- Closes the top of a track beam's front end and stiffens it around the idler wheel.
- Datum: idler axle in its working place, y forward, z up.
- It fits between two upright 10 mm plates, 160 apart, that end at y 55. Each is slotted from the front at axle height, which leaves a prong above and below.
- A cross bridge 20 thick stands on the part, from y −229 to −209; its underside is at z 62.
- Idler: disc 322 across and 25 thick; its hub has a flange 130 across, reaching 27.5 to one side of the middle. The wheel moves back 50 to change a track.
- A top roller ends at y −774 and stands in the way behind that.
- The track's guide lugs circle the idler at radius 135 and must stay free.
- Ground load: 7 kN on the idler, 4.2 kN across its rim.
- Stones and mud. 120 a year.

- **Task:** the slots leave the upper prongs free to bend sideways under the 4.2 kN. A plate welded along them gives each a horizontal flange, but it must let the wheel through.
- **Form:** a flat fork from 8 mm S355, laser cut, 160 wide and 805 long. It starts 15 mm ahead of the top roller and ends at y 45, short of the guide lugs even with the idler drawn back.
- **Fork:** the gap is 70 wide, which leaves 7.5 mm beside the hub's flange and two fingers of 45 mm. Its round root is at y −207. With the idler 50 mm back, the disc's edge at this height comes to y −202, and at least 3 mm remains.
- **Root:** it lies 2 mm ahead of the bridge, so the fingers spring from the stiffest place.

A closed lid would foul the disc, which stands 161 mm high where the lid lies at 54.

The model, in CadQuery:

```python
"""Nose lid. Here y 0 lies 449.5 behind the idler's axle, and z 0 is the underside, 54 above the axle."""

import cadquery as cq

MEDIUM = 8
BEAM_GAP = 160
BEAM_NOSE = 505
NOSE_LID_REAR = -310
NOSE_BOX_END = BEAM_NOSE - 10
FORK_ROOT = 242
FORK_W = 70

fork = (
    cq.Workplane("XY")
    .center(0, NOSE_BOX_END)
    .slot2D(2 * (NOSE_BOX_END - FORK_ROOT), FORK_W, 90)
    .extrude(MEDIUM)
)

lid = (
    cq.Workplane("XY", origin=(0, NOSE_LID_REAR, 0))
    .box(BEAM_GAP, NOSE_BOX_END - NOSE_LID_REAR, MEDIUM, centered=(True, False, False))
    .edges("|Z")
    .fillet(2)
    .cut(fork)
)

result = lid
```
